We need the pivot for a small pair of pliers. It passes through three layers of hardened steel at 46 HRC: a 2 mm cheek, a 4.00 mm gap holding a 3.96 mm tongue, and another 2 mm cheek. It must sit fast in both cheeks while the tongue swings 35 degrees on it with little play. Nothing may stand proud of the outer faces, 8 mm apart, because they lie in the user's fingers.

The holes will be made to suit your pivot. At worst the tongue pulls across it with 1,480 N; the cheeks take the sideways twist. The arms are already hard when it goes in, so no heat is allowed. There is an oil film, but also damp and traces of acid. The joint is never taken apart. 30,000 a year.

A joint that is never opened and mustn't be heated suits a cold-set rivet. Stainless 304 wire resists the damp and is soft enough to head.

The tongue pulls between two cheeks, so the pin has two shear planes. At 2.95 mm diameter that gives 1,480 / (2 x 6.83) = 108 MPa. Fully annealed 304 yields at about 124 MPa in shear; a 2.7 mm pin would reach 129 MPa.

In the cheeks the rivet swells to 3 mm and fills the holes. In the 4 mm between them it stays at 2.95 mm, which gives the tongue 0.05 mm of play in a 3 mm hole.

Both heads are 90 degree cones, 5 mm wide and 1 mm deep. They end level with the faces and leave 1 mm of straight hole in each cheek to bear the load. One head is formed on the blank, the other is spun in place, and both are ground flush.

The part in CadQuery (millimetres):

```python
"""Pivot rivet."""

import cadquery as cq

THICK = 8
PIVOT_HEAD = 5
PIVOT_D, PIVOT_PLAY = 3, 0.05  # the rivet fills the cheeks, and only the tongue has play on it
SLOT = 4


def turned(profile):
    return cq.Workplane("XZ").polyline(profile).close().revolve(360, (0, 0), (0, 1))


r, head, end = PIVOT_D / 2, PIVOT_HEAD / 2, THICK / 2
half = [(r - PIVOT_PLAY / 2, SLOT / 2), (r, SLOT / 2), (r, end - head + r), (head, end), (0, end)]

result = turned([(x, -z) for x, z in half[::-1]] + half)
```
